The arm of a toy robot is set by hand and must stay where it is put, with a click. A notched wheel on the arm's axis turns above this part, which has to provide the spring. Datum: that axis; mm.

- Wheel: 13.6 in diameter, 3 wide, with 16 notches 0.3 deep and 0.95 in radius.
- Two seats carry the part from below, with floors at 9.7 under the axis and 1.8 of height. One runs from 9.9 to 12.2 ahead, the other from 13.2 to 15.5 behind. The narrower is 6.3 wide.
- Holding torque: the arm with its load needs 30 mN m; aim for at least 40. A child must still turn it, so under 150.
- It stays loaded for years and must not go slack.
- 200,000 a year.

The seats make this a beam on two supports, 23.1 mm apart, with the wheel pressing near the middle. Acetal springs well and slides on the wheel, and a moulded strip can carry its own nose, so no separate spring or ball is needed.

The strip is 27.3 mm long, 6 mm wide and 1.5 mm thick. That gives about 18.5 N/mm. The nose has a radius of 0.9 mm to fit the notches, and stands 0.4 mm too high, so it presses with 7.4 N at rest. The notch's edge rises at about 45°, so the click holds 7.4 N × 6.8 mm, about 50 mN m, and friction adds to that.

Between notches the strip bends by 0.7 mm. The strain is then about 1.2 %, and 0.7 % at rest. Held like that for years, acetal does not go slack but loses about half its force. The click then needs friction to hold the loaded arm, which is to be tested.

The ends have chamfered corners that lead into the seats.

The model, in build123d:

```python
"""Detent strip."""

from functools import cache
from build123d import *

WHEEL_R = 6.8
NOTCH = 0.3
STRIP_ENDS = (-12, 15.3)
STRIP_X = (-10.2, -4.2)
STRIP_T = 1.5
NOSE_R, STRIP_PRELOAD = 0.9, 0.4
STRIP_Z = -WHEEL_R - 1.4  # the top of the detent strip, under its wheel


@cache
def make_detent_strip():
    """Drawn straight: its nose stands in the wheel by the preload."""
    nose, (front, rear) = NOTCH - WHEEL_R + STRIP_PRELOAD - NOSE_R, STRIP_ENDS
    with BuildPart() as strip:
        with BuildSketch(Plane.YZ):
            with Locations(((front + rear) / 2, STRIP_Z - STRIP_T / 2)):
                Rectangle(rear - front, STRIP_T)
            with Locations((0, nose)):
                Circle(NOSE_R)
            Polygon((-1.6, STRIP_Z), (1.6, STRIP_Z), (NOSE_R - 0.04, nose + 0.1), (0.04 - NOSE_R, nose + 0.1), align=None)
        extrude(amount=(STRIP_X[1] - STRIP_X[0]) / 2, both=True)
        chamfer([edge for end in strip.faces().filter_by(Plane.XZ) for edge in end.edges().filter_by(Axis.Z)], 0.8)
    return strip.part


result = make_detent_strip()
```
